- First gear of a toy gearbox: it takes a small motor's turn to a crown gear at right angles.
- Datum: the motor's front face, on its axis.
- Shaft: 2 mm, knurled, ending 9.5 mm ahead. The motor's nose ends at 1.6 mm.
- Crown gear: 28 face teeth, axis crossing 13.1 mm ahead. Its teeth lie 5.3 to 6.2 mm ahead of the datum, with tips 1.65 mm and roots 2.8 mm from the motor's axis. They are cut for eight teeth of module 0.5, 20°, shifted by 0.3 module.
- The crown gear's own spur pinion, on the same axle, begins 10.9 mm ahead.
- Speed 11,000 rpm unloaded; torque 0.3 mN m rated, about 1.2 mN m stalled.
- Light grease; 100,000 a year.

At 11,000 rpm against a plastic gear, low friction matters more than strength: the stall force is only 1.2/2.1 ≈ 0.6 N at the teeth. Injection-moulded acetal suits that.

The mating teeth fix the tooth form. The tip radius comes to 2.65 mm, 0.15 mm short of the crown gear's roots. The bore is 1.96 mm for a press on the 2 mm knurl, which leaves about 0.5 mm of plastic under the tooth roots.

The teeth are 4.5 mm long although the crown gear covers only 0.9 mm, so the pinion's place along the shaft isn't critical. A 5.6 × 1 mm collar faces the motor. It meshes with nothing, so the gate goes on its rim and leaves the teeth clean. All the teeth lie in one mould half, with no parting line across them.

CAD program (CadQuery, mm):

```python
"""Motor pinion."""

import math
import cadquery as cq

FINE_GRIP = 0.04
LEAD = 0.3  # lead-in chamfer
MOTOR_SHAFT_D = 2
CROWN_M = 0.5
MOTOR_Z = 8
MOTOR_SHIFT = 0.3
MOTOR_PINION_L, MOTOR_PINION_COLLAR = 4.5, (5.6, 1)


def polar(radius, angle):
    return radius * math.cos(math.radians(angle)), radius * math.sin(math.radians(angle))


def involute(angle):
    return math.tan(angle) - angle


def half_tooth(module, teeth, shift, radius):
    """Half the angle of a 20 degree tooth at a radius, in radians."""
    pressure = math.radians(20)
    base = module * teeth / 2 * math.cos(pressure)
    return (math.pi / 2 + 2 * shift * math.tan(pressure)) / teeth + involute(pressure) - involute(math.acos(min(1, base / radius)))


def gear_outline(module, teeth, shift=0.0, addendum=1.0):
    """Involute spur teeth, one of them on +x. Under the base circle each flank runs in radially."""
    pitch = module * teeth / 2
    root, tip = pitch + module * (shift - 1.25), pitch + module * (shift + addendum)
    start = max(root - 0.02, pitch * math.cos(math.radians(20)))
    stations = (0, 0.1, 0.35, 0.65, 1)  # a small pinion's flank takes two arcs
    radii = [start + k * (tip - start) for k in stations]
    halves = [math.degrees(half_tooth(module, teeth, shift, r)) for r in radii]
    step = 360 / teeth

    outline = cq.Workplane("XY").moveTo(*polar(root, -halves[0]))
    for i in range(teeth):
        middle = i * step
        flank = [polar(r, middle - h) for r, h in zip(radii, halves)]
        other = [polar(r, middle + h) for r, h in zip(radii, halves)]
        outline = (
            outline.lineTo(*flank[0])
            .threePointArc(flank[1], flank[2])
            .threePointArc(flank[3], flank[4])
            .lineTo(*other[4])
            .threePointArc(other[3], other[2])
            .threePointArc(other[1], other[0])
            .lineTo(*polar(root, middle + halves[0]))
            .threePointArc(polar(root, middle + step / 2), polar(root, middle + step - halves[0]))
        )
    return outline.close()


def make_motor_pinion():
    """Its collar faces the motor, and takes the gate.
    z = 0 is the toothed end, 8.7 mm ahead of the motor's front face, and +z runs toward the motor."""
    diameter, length = MOTOR_PINION_COLLAR
    return (
        gear_outline(CROWN_M, MOTOR_Z, MOTOR_SHIFT)
        .extrude(MOTOR_PINION_L)
        .union(cq.Workplane("XY", origin=(0, 0, MOTOR_PINION_L)).circle(diameter / 2).extrude(length))
        .faces(">Z")
        .workplane(origin=(0, 0, 0))
        .hole(MOTOR_SHAFT_D - FINE_GRIP)
        .faces(">Z")
        .edges(cq.selectors.RadiusNthSelector(0))
        .chamfer(LEAD)
    )


result = make_motor_pinion()
```
